- Upper half of a robotic mower's rear housing; keeps rain and hose water off the electronics. 3,000 a year, in full sun.
- Datum: x left, y rearward from the rear axle, z up from the ground.
- Lower half: rim at z 196, 276 wide, y −63 (−50 in the middle) to 159, with 3 mm foam to squeeze to 2. Screws come up eight towers, whose seats, in sockets 9.4 wide and 2 deep, lie at (±120, −44, 258), (±119, 42, 258), (±120, 106, 228), (±75, 136, 228).
- Lid and two studded trims, 3 thick, lie on radius 145.5 about (y 0, z 152), and behind y 94 on a flatter tail. The lid's hinge blocks stand at x ±48, z 277.
- Touchscreen 106 × 68 × 5, centre of its back (0, 62.5, 262), sloping 21° down to the rear.
- 16 mm switches: stop (0, −14, 289), main (−48, 6, 277). The stop switch carries a 40 mm button, whose edge comes down to z 290 when pressed.
- Two 3 mm rain pins at (±3, −41).
- Holes through the skin are closed by the trims' adhesive tape, the touchscreen's adhesive back, glue round the rain pins, IP67 switches and bonded seals under the screws.
- Carrying handle: feet at z 222, screws (±55, 150), four fingers beneath; lifts 15.8 kg.

The shell stands in sun and needs many seats in one piece, so it is moulded in ASA, with walls mostly 3 mm thick that lean 1°.

Its outside is a drum of 145.5 mm radius with a flatter tail, into which a bay is sunk for the display and main switch. An island in the bay carries the stop switch. A channel drains the bay's foot into the handle's recess, and the floor of the finger pocket falls to the rear so that it drains too. That pocket is the one undercut, and takes a slide.

Eight bosses, 8.8 mm across at their tips, land on the towers at the given heights. They are hard stops, so the edge ends at z 198 and the foam at 2 mm. A thin core runs on up each boss and leaves 2.7 mm of skin, which lessens sink marks but doesn't rule them out: the bosses' walls are 3.3 mm thick at the root, where 0.6 of the skin, 1.8 mm, is the rule, and the roof of the finger pocket is 6 mm thick at its front. The outside needs a fine texture to hide the marks, shallow enough for walls that lean 1°.

The handle's two screws pull its feet on to flat ledges. The 155 N lift acts at about y 155, behind the screws, and tips the feet about their front edge at y 143, so the screws hold 155 × 12 / 6.6 = 280 N, 140 N each. Most inside corners have radii of 0.7 mm or more.

The part in build123d (millimetres):

```python
"""Rear shell."""

import math
from functools import cache
from build123d import *

WALL = 3
DRAFT = 1  # walls that look upright lean by this
SLIM_DRAFT = 0.6  # bosses and the roof of the finger pocket
CORNER_R, ROOT_R, RIB_R = 1.5, 1, 0.7  # radii of inside corners: round the bay's floor, at the roots of walls and bosses, and in the tight places of button well and tail
GASKET_GAP = 2
PILOT = {4.2: 3.1, 3.5: 2.6, 2.9: 2.15}  # holes for thread-forming screws, at their floor
BOSS = 2.1  # a boss's diameter, in screws
CLEAR = {2.9: 3.3, 3: 3.4, 3.5: 4, 4: 4.5, 4.2: 4.7, 5: 5.5}
AXLE_Z = 152
DRUM_R, DRUM_X, DRUM_FRONT, DRUM_REAR = 145.5, 138, -50, 159
DRUM_HALF = [(36, DRUM_FRONT, 20), (98, -63, 40), (DRUM_X, -63, 8), (DRUM_X, 124, 8), (100, 145, 120), (62, DRUM_REAR, 40)]
DRUM_WRAP, TAIL_SLOPE = 40, 12  # the crown's angle each side of the top, and the tail's fall
TUB_Z = (100, 196)
SHELL_Z = TUB_Z[1] + GASKET_GAP
SHELL_SCREWS = [(120, -44, 258), (119, 42, 258), (120, 106, 228), (75, 136, 228)]  # x, y and the level of the joint
BAY_X, BAY_Z, BAY_Y = 66.5, 277, (24, 101)
DISPLAY_SLOPE = 21
STOP_Y = -14
STOP_D = 40
STOP_SEAT_Z = 289
ISLAND_R, ISLAND_CROWN = 29.5, 141.5
RAIN_PINS = [(-3, -41), (3, -41)]
DIMPLE, DIMPLE_PITCH = (1.2, 0.4), 3
SWITCH_AT = (-48, 6)
HINGE_X = 48.25
HINGE_Y = -44
HINGE_HALF = 17.75
HINGE_SCREWS = [(-10, -30), (10, -30)]
TRIM_STUDS = [(72, -49), (72, 15), (72, 76), (50, 115.5)]
HANDLE_X, HANDLE_Y, HANDLE_Z, HANDLE_BOW, HANDLE_GAP = 63, (143, 162), (222, 248), 7.5, 2
GRIP_X, GRIP_Y, GRIP_Z, GRIP_ROOF = 46, 132, (202.5, 234), 245.2  # the room for four fingers under the handle's bar
DRAIN_HALF, DRAIN_Z = [(7.5, 98), (5, 152)], (247.2, 245.2)  # from the foot of the display bay to the handle's recess
HANDLE_SCREWS = [(-55, 149.6), (55, 149.6)]
FORWARD = Plane.XZ  # x stays, y is the height, z points ahead
SIDEWAYS = Plane.YZ  # x is the product's y, y the height, z points to the left


def polar(r, angle):
    return r * math.cos(math.radians(angle)), r * math.sin(math.radians(angle))


def slope(angle):
    return math.tan(math.radians(angle))


def paired(points):
    """Each point and its twin on the other side."""
    return [(side * p[0], *p[1:]) for p in points for side in (1, -1)]


def both(half):
    """A whole outline from the corners of its left half."""
    return [*half, *[(-c[0], *c[1:]) for c in reversed(half) if c[0]]]


def oblong(x0, x1, y0, y1, r=0):
    return [(x1, y0, r), (x1, y1, r), (x0, y1, r), (x0, y0, r)]


def outline(corners, inset=0, z=0):
    """A closed wire through corners (x, y) or (x, y, radius), its sides moved in by inset."""
    points = [Vector(c[0], c[1], z) for c in corners]
    hand = math.copysign(1, sum(a.cross(b).Z for a, b in zip(points, points[1:] + points[:1])))
    turns = []
    for k, (corner, point) in enumerate(zip(corners, points)):
        a, b = (point - points[k - 1]).normalized(), (points[(k + 1) % len(points)] - point).normalized()
        point += Vector(-a.Y - b.Y, a.X + b.X) * (hand * inset / (1 + a.dot(b)))
        angle = math.atan2(a.cross(b).Z, a.dot(b))
        if len(corner) < 3 or not corner[2]:
            turns.append([point])
            continue
        r = max(corner[2] - inset * hand * math.copysign(1, angle), 0.4)
        reach = r * math.tan(abs(angle) / 2)
        turns.append([point - a * reach, point + (b - a).normalized() * r * (1 / math.cos(angle / 2) - 1), point + b * reach])
    edges = []
    for turn, following in zip(turns, turns[1:] + turns[:1]):
        if len(turn) == 3:
            edges.append(Edge.make_three_point_arc(*turn))
        edges.append(Edge.make_line(turn[-1], following[0]))
    return Wire(edges)


def prism(corners, z0, z1, draft=0, inset=0, at=Plane.XY):
    """The outline raised from z0 to z1, narrowing by the draft as it goes."""
    if draft and all(len(c) > 2 and c[2] for c in corners):
        return at * Solid.make_loft([outline(corners, inset, z0), outline(corners, inset + abs(z1 - z0) * slope(draft), z1)], ruled=True)
    solid = Solid.extrude(Face(outline(corners, inset, z0)), (0, 0, z1 - z0))
    if draft:
        solid = solid.draft([f for f in solid.faces() if abs(f.normal_at().Z) < 0.5], Plane((0, 0, z0), z_dir=(0, 0, z1 - z0)), draft)
    return at * solid


def across(corners, inset=0, half=260):
    """A side profile (y, z) drawn across the machine."""
    return prism(corners, -half, half, inset=inset, at=SIDEWAYS)


def spun(corners, inset=0, angle=360):
    """A section (r, z) turned about z."""
    return Solid.revolve(Plane.XZ * Face(outline(corners, inset)), angle, Axis.Z)


def peg(d, xy, root, tip, draft=0, at=Plane.XY):
    """A round boss or hole of diameter d at its tip, which widens by the draft toward its root."""
    base, length = Plane((xy[0], xy[1], root), x_dir=(1, 0, 0), z_dir=(0, 0, tip - root)), abs(tip - root)
    return at * (Solid.make_cone(d / 2 + length * slope(draft), d / 2, length, base) if draft else Solid.make_cylinder(d / 2, length, base))


def rooted(d, xy, floor, tip, draft=SLIM_DRAFT, r=ROOT_R):
    """A boss of diameter d at its tip, whose root is rounded into a flat floor."""
    foot, under = d / 2 + abs(tip - floor) * slope(draft), floor - math.copysign(0.5, tip - floor)
    return Pos(*xy) * spun([(0, under), (foot + r + 0.1, under), (foot + r + 0.1, floor), (foot, floor, r), (d / 2, tip), (0, tip)])


def boss(screw, xy, root, tip, at=Plane.XY):
    return peg(BOSS * screw, xy, root, tip, SLIM_DRAFT, at)


def pilot(screw, xy, mouth, floor, at=Plane.XY):
    return peg(PILOT[screw], xy, mouth, floor, 0.5, at)


def rim_edges(solid, way=1):
    """The edges round the faces that look up, or down."""
    tops = [f for f in solid.faces() if way * f.normal_at().Z > 0.5]
    return [e for e in ShapeList(e for f in tops for e in f.edges()) if sum(e in f.edges() for f in tops) == 1]


def inside_corners(solid, where=lambda middle: True):
    """The edges in which two faces meet in a sharp inside corner, chosen by where their middle lies."""
    sides, corners = {}, []
    for face in solid.faces():
        for edge in face.edges():
            sides.setdefault(edge, []).append(face)
    for edge, faces in sides.items():
        if len(faces) == 2 and where(edge @ 0.5):
            a, b = (face.normal_at(edge @ 0.5) for face in faces)
            corners += [edge] * (a.cross(b).dot(edge % 0.5) < -0.3)
    return corners


DRUM_PLAN = both(DRUM_HALF)
WRAP_Z = AXLE_Z + DRUM_R / math.cos(math.radians(DRUM_WRAP))
TAIL_START = (100, WRAP_Z - 100 * slope(DRUM_WRAP))
DRUM_SIDE = [(-120, 120), (220, 120), (220, TAIL_START[1] - 120 * slope(TAIL_SLOPE)), (*TAIL_START, 20), (0, WRAP_Z, DRUM_R), (-120, WRAP_Z - 120 * slope(DRUM_WRAP))]
BAY_SIDE = [(-120, BAY_Z), (BAY_Y[0], BAY_Z), (BAY_Y[1] + 9, BAY_Z - (BAY_Y[1] + 9 - BAY_Y[0]) * slope(DISPLAY_SLOPE)), (BAY_Y[1] + 9, 330), (-120, 330)]
ISLAND_PLAN = [(ISLAND_R, -80), (ISLAND_R, STOP_Y + ISLAND_R, ISLAND_R - 0.5), (-ISLAND_R, STOP_Y + ISLAND_R, ISLAND_R - 0.5), (-ISLAND_R, -80)]
HINGE_SCREW_PLACES = paired([(HINGE_X + x, y) for x, y in HINGE_SCREWS])
RECESS_WALL = 2.4  # thinner than the skin that it meets, so that the skin sinks less
RECESS_PLAN = both([(0, HANDLE_Y[0] + HANDLE_BOW - HANDLE_GAP, 300), (HANDLE_X + 1, HANDLE_Y[0] - HANDLE_GAP, 4), (HANDLE_X + 1, 190, 4)])


def drum_height(y):
    return AXLE_Z + math.sqrt(DRUM_R**2 - y**2) if y < 90 else TAIL_START[1] - (y - TAIL_START[0]) * slope(TAIL_SLOPE)


def drain(grow=0.0):
    (_, front), (_, rear) = DRAIN_HALF
    side = [(front - 10, DRAIN_Z[0] + 0.4), (rear, DRAIN_Z[1]), (rear + 10, DRAIN_Z[1]), (rear + 10, 275), (front - 10, 275)]
    return prism(both(DRAIN_HALF), 240, 270, -3, -grow) & across(side, -grow, 30)


@cache
def grip_room(grow=0.0):
    """The pocket under the handle; its floor falls like the tail, so that it drains."""
    floor = [(y, GRIP_Z[0] + (DRUM_REAR - y) * slope(TAIL_SLOPE + 1)) for y in (115, 200)]
    roof = [(y, 275 if grow else GRIP_ROOF + (y - GRIP_Y) * slope(SLIM_DRAFT)) for y in (200, 115)]
    room = prism(both([(GRIP_X, GRIP_Y, 6), (GRIP_X + 1, 198, 1)]), 262, 185, DRAFT, -0.5 - grow) & across(floor + roof, -grow, 70)
    return room if grow else room - prism(oblong(-9.5, 9.5, DRAIN_Z[1] - WALL, 280), -115, -205, SLIM_DRAFT, at=FORWARD)


def dimples():
    """The pattern on the stop button's island."""
    rings = [polar(r, 180 * k / 24) for r in (23.5, 26.5) for k in range(25)]
    grid = [(DIMPLE_PITCH * (i + 0.5), -DIMPLE_PITCH * j) for i in range(-9, 9) for j in range(1, 11)]
    places = [(x, STOP_Y + y) for x, y in rings + grid if math.hypot(x, y) > STOP_D / 2 + 3 and all(math.dist((x, STOP_Y + y), pin) > 3.2 for pin in RAIN_PINS)]
    return [peg(DIMPLE[0], (x, y), level + 1, level - DIMPLE[1], 10) for x, y in places for level in [AXLE_Z + math.sqrt(ISLAND_CROWN**2 - y**2)]]


@cache
def shell_form(inset):
    """The rear shell's outside, or with inset its room."""
    with BuildPart() as form:
        add(prism(DRUM_PLAN, SHELL_Z, 310, DRAFT, inset))
        add(across(DRUM_SIDE, inset), mode=Mode.INTERSECT)
        fillet(rim_edges(form.part), max(4 - inset, 2))
        bay = prism(oblong(-BAY_X, BAY_X, -100, BAY_Y[1], 8), 240, 320, -DRAFT, 0.6 - inset) & across(BAY_SIDE, -inset)
        island = prism(ISLAND_PLAN, 260, 310, DRAFT, inset - 0.3) & peg(2 * (ISLAND_CROWN - inset), (0, AXLE_Z), -40, 40, at=SIDEWAYS)
        add(bay.fillet(CORNER_R + inset, rim_edges(bay, -1)) - island, mode=Mode.SUBTRACT)
        well = peg(STOP_D + 2 + 2 * inset, (0, STOP_Y), 310, STOP_SEAT_Z - inset, 2)
        add(well if inset else well.fillet(RIB_R, well.edges().group_by(Axis.Z)[0]), mode=Mode.SUBTRACT)
        add([prism(RECESS_PLAN, HANDLE_Z[0] - inset, 270, -DRAFT, -RECESS_WALL * inset / WALL), grip_room(inset), drain(inset)], mode=Mode.SUBTRACT)
    return form.part


TAIL_CORNERS = [
    lambda p: abs(p.X) < GRIP_X + 0.5 and p.Y > GRIP_Y - 1 and GRIP_Z[1] < p.Z < GRIP_ROOF + 1,  # roof of the finger pocket
    lambda p: abs(p.X) < DRAIN_HALF[0][0] + 1 and BAY_Y[1] < p.Y < GRIP_Y - WALL - 1 and p.Z > DRAIN_Z[1],  # floor of the drain
    lambda p: GRIP_X < abs(p.X) < HANDLE_X + 2 and p.Y > GRIP_Y and abs(p.Z - HANDLE_Z[0]) < 0.01,  # on the handle's ledges
    lambda p: abs(p.X) < HANDLE_X + 6 and p.Y > BAY_Y[1] - 1 and p.Z < DRAIN_Z[0] + 7 and (abs(p.X) > DRAIN_HALF[0][0] + 1 or p.Z < DRAIN_Z[1] - 1),  # behind pocket, drain and ledges
]

screws = paired(SHELL_SCREWS)
with BuildPart() as shell:
    add(shell_form(0))
    add(shell_form(WALL), mode=Mode.SUBTRACT)
    fillet(inside_corners(shell.part, lambda p: abs(p.X) > BAY_X and p.Z > BAY_Z + 10), ROOT_R)  # under the crown, round the bay
    fillet(inside_corners(shell.part, lambda p: abs(p.X) < GRIP_X + 0.5 and (p.Z < GRIP_Z[0] + 7 or abs(p.Z - BAY_Z) < 0.01)), ROOT_R)  # floor of the finger pocket, foot of the island
    fillet(inside_corners(shell.part, lambda p: abs(p.X) < 1 and p.Y < STOP_Y - STOP_D / 2 - WALL - 4), ROOT_R)  # inside the island
    fillet(inside_corners(shell.part, lambda p: 15 < abs(p.X) < ISLAND_R and p.Z > STOP_SEAT_Z - WALL), RIB_R)
    for corner in TAIL_CORNERS:
        fillet(inside_corners(shell.part, corner), RIB_R)
    add([prism(oblong(x - HINGE_HALF, x + HINGE_HALF, -70, HINGE_Y + 5), BAY_Z, BAY_Z + 2, -3, -0.25) for x in (HINGE_X, -HINGE_X)], mode=Mode.SUBTRACT)  # the hinge blocks stand clear of the radii
    add([boss(4.2, (x, y), 300, z) & across(DRUM_SIDE, WALL / 2) for x, y, z in screws])
    fillet(inside_corners(shell.part, lambda p: any(math.dist((p.X, p.Y), screw[:2]) < 6 for screw in screws)), ROOT_R)
    add([rooted(BOSS * 2.9, xy, BAY_Z - WALL, BAY_Z - 10) for xy in HINGE_SCREW_PLACES])
    add([pilot(4.2, (x, y), z, z + 15) for x, y, z in screws], mode=Mode.SUBTRACT)
    add([peg(2.7, (x, y), z + 14, drum_height(y), 0.5) & across(DRUM_SIDE, WALL - 0.3) for x, y, z in screws], mode=Mode.SUBTRACT)
    add([pilot(2.9, xy, BAY_Z, BAY_Z - 8) for xy in HINGE_SCREW_PLACES], mode=Mode.SUBTRACT)
    add([peg(3.6, xy, 310, drum_height(xy[1]) - 8, 0.5) for xy in paired(TRIM_STUDS)], mode=Mode.SUBTRACT)
    add([peg(3.1, xy, 300, 270) for xy in RAIN_PINS], mode=Mode.SUBTRACT)
    add([peg(CLEAR[4.2], xy, HANDLE_Z[0] + 1, HANDLE_Z[0] - 5) for xy in HANDLE_SCREWS], mode=Mode.SUBTRACT)
    add([peg(16.3, xy, z + 1, z - 5) for xy, z in (((0, STOP_Y), STOP_SEAT_Z), (SWITCH_AT, BAY_Z))], mode=Mode.SUBTRACT)  # for the 16 mm switches
    add(prism(oblong(-14, 14, 56, 64, 2), 250, 280, -DRAFT), mode=Mode.SUBTRACT)  # for the display's cable
    add(dimples(), mode=Mode.SUBTRACT, clean=False)

result = shell.part
```
